Turns the side-brush arm of a robot vacuum out by 46° and back, yet lets it give at a knock.

- Datum: swing axis, and the top of the arm's flange as z 0. Angles run anticlockwise from the parked arm; outward is anticlockwise.
- Inside: the arm's motor, 32 mm across, turns in the part.
- Above: a fixed plate from z 3.3 to 6.3 with a bore of 35.1 mm guides the part.
- Drive: a pinion, module 0.6, 12 teeth, 24.6 mm from the axis at 226°; 0.5 N m at the arm when stalled.
- Arm's post: 4 mm thick, at radius 24.5 and -20°. The part pushes it inward. Outward, a torsion spring links both; its leg bears on the part at z 10 with up to 11 N.
- A light barrier at radius 22.3, 138° and z -1.8 must be dark when the arm is parked.
- 200,000 a year.

One moulding unites bearing, gear, driver and flag, so their angles can't drift apart.

A gear of 70 teeth fits the 24.6 mm distance. The swing uses nine pitches, so only 13 teeth are formed. Stall puts 0.5 N m / 21 mm = 24 N on a tooth, about 33 MPa over 3 mm of width. That, and a collar wall of only 1.3 mm, ask for a stiff plastic that keeps its size: PBT with 30% glass.

The 3 mm flange runs between arm and plate with 0.3 mm of play in all. The collar, 34.8 mm outside and 32.25 inside, turns in the plate and round the motor.

Beside the arm's post stands a 4 mm pin. It pushes the post directly on the way in; on the way out the spring takes the arm along. The spring's leg acts 6.9 mm above the pin's foot: 11 x 6.9 / 6.3 = 12 MPa. A fin, 1.3 mm thick, hangs into the light barrier.

The part in FreeCAD (millimetres):

```python
"""Side swing ring."""

import math
import FreeCAD as App
import Part
from FreeCAD import Vector

DRAFT = 0.6
MODULE = 0.6
SECTOR_TEETH = 70
SHIFT, BACKLASH = 0.3, 0.12
MOTOR = (32, 20)
COLLAR_D, RING_D, RING_Z, RING_TOP = 34.8, 38, 0.1, 3.1
SWING_PLATE_TOP = 6.3
GIVE_R, GIVE_ANGLE, GIVE_POST_D, GIVE_TOP = 24.5, -20, 4, 11.5  # the arm's post, which the spring holds against the ring's pin
FLAG_R, FLAG_BEAM_Z, FIN_T = 22.3, -1.8, 1.3
SIDE_ANGLE = -26
SIDE_SWING = 46
SIDE_SWING_MOTOR = 200
SIDE_FLAG = 112


def polar(r, angle, z=0):
    return Vector(r * math.cos(math.radians(angle)), r * math.sin(math.radians(angle)), z)


RING_PIN_ANGLE = GIVE_ANGLE + 2 * math.degrees(math.asin(GIVE_POST_D / 2 / GIVE_R))


def disc(d, z0, z1):
    return Part.makeCylinder(d / 2, z1 - z0, Vector(0, 0, z0))


def slot(length, d, angle, z0, z1):
    """A slot from the origin out to length, at the angle."""
    r = d / 2
    a, b = Vector(0, -r, z0), Vector(length, -r, z0)
    c, e = Vector(length, r, z0), Vector(0, r, z0)
    wire = Part.Wire([
        Part.makeLine(a, b),
        Part.Arc(b, Vector(length + r, 0, z0), c).toShape(),
        Part.makeLine(c, e),
        Part.makeLine(e, a),
    ])
    solid = Part.Face(wire).extrude(Vector(0, 0, z1 - z0))
    return solid.rotated(Vector(0, 0, 0), Vector(0, 0, 1), angle)


def sector(r0, r1, a0, a1, z0, z1):
    middle = (a0 + a1) / 2
    wire = Part.Wire([
        Part.Arc(polar(r1, a0, z0), polar(r1, middle, z0), polar(r1, a1, z0)).toShape(),
        Part.makeLine(polar(r1, a1, z0), polar(r0, a1, z0)),
        Part.Arc(polar(r0, a1, z0), polar(r0, middle, z0), polar(r0, a0, z0)).toShape(),
        Part.makeLine(polar(r0, a0, z0), polar(r1, a0, z0)),
    ])
    return Part.Face(wire).extrude(Vector(0, 0, z1 - z0))


def teeth(count, shift, which, dedendum=1.25):
    """The sector of an involute gear that has only these teeth, with tooth 0 on +x."""
    pitch = MODULE * count / 2
    base, root, tip = pitch * math.cos(math.radians(20)), pitch + MODULE * (shift - dedendum), pitch + MODULE * (shift + 1)
    thick = MODULE * (math.pi / 2 + 2 * shift * math.tan(math.radians(20))) - BACKLASH / 2

    def involute(r):
        return math.tan(math.acos(base / r)) - math.acos(base / r)

    def flank(k, r, side):
        half = math.degrees(thick / 2 / pitch + involute(pitch) - involute(r))
        return polar(r, 360 * k / count + side * half)

    centre = Vector(0, 0, 0)
    middle = root + 0.4 * (tip - root)
    edges, last = [], centre
    for k in which:
        edges += [
            Part.makeLine(last, flank(k, root, -1)),
            Part.Arc(*[flank(k, r, -1) for r in (root, middle, tip)]).toShape(),
            Part.makeLine(flank(k, tip, -1), flank(k, tip, 1)),
            Part.Arc(*[flank(k, r, 1) for r in (tip, middle, root)]).toShape(),
        ]
        last = flank(k, root, 1)
    edges.append(Part.makeLine(last, centre))
    return Part.Face(Part.Wire(edges))


towards = SIDE_SWING_MOTOR - SIDE_ANGLE
swing = SIDE_SWING
flag = SIDE_FLAG - SIDE_ANGLE

pitch, pin = 360 / SECTOR_TEETH, polar(GIVE_R, RING_PIN_ANGLE, RING_TOP)

gear = teeth(SECTOR_TEETH, -SHIFT, range(-math.ceil(swing / pitch) - 1, 3))
gear = gear.extrude(Vector(0, 0, RING_TOP - RING_Z))
gear = gear.rotated(Vector(0, 0, 0), Vector(0, 0, 1), towards)
gear.translate(Vector(0, 0, RING_Z))

post_height = GIVE_TOP - RING_TOP
post_top_r = GIVE_POST_D / 2 - post_height * math.tan(math.radians(DRAFT))
fin_r = FLAG_R + FIN_T / 2

ring = disc(RING_D, RING_Z, RING_TOP).multiFuse([
    gear,
    slot(GIVE_R, GIVE_POST_D, RING_PIN_ANGLE, RING_Z, RING_TOP),
    sector(RING_D / 2 - 1, fin_r, flag - 3, flag + 3, RING_Z, RING_TOP),
    disc(COLLAR_D, RING_TOP, SWING_PLATE_TOP - 0.2),
    Part.makeCone(GIVE_POST_D / 2, post_top_r, post_height, pin),
    sector(FLAG_R - FIN_T / 2, fin_r, flag - 3, flag + 3, FLAG_BEAM_Z - 1.4, RING_Z),  # it stands in the sensor's beam when the arm is parked
]).removeSplitter()

# The motor's hole, with a lead-in at its mouth
hole_d, size = MOTOR[0] + 0.25, 0.5
ring = ring.cut(disc(hole_d, RING_Z, SWING_PLATE_TOP))
ring = ring.cut(Part.makeCone(hole_d / 2 + size, hole_d / 2 - size / 2, 1.5 * size, Vector(0, 0, RING_Z)))

result = ring.removeSplitter()
Part.show(result)
```
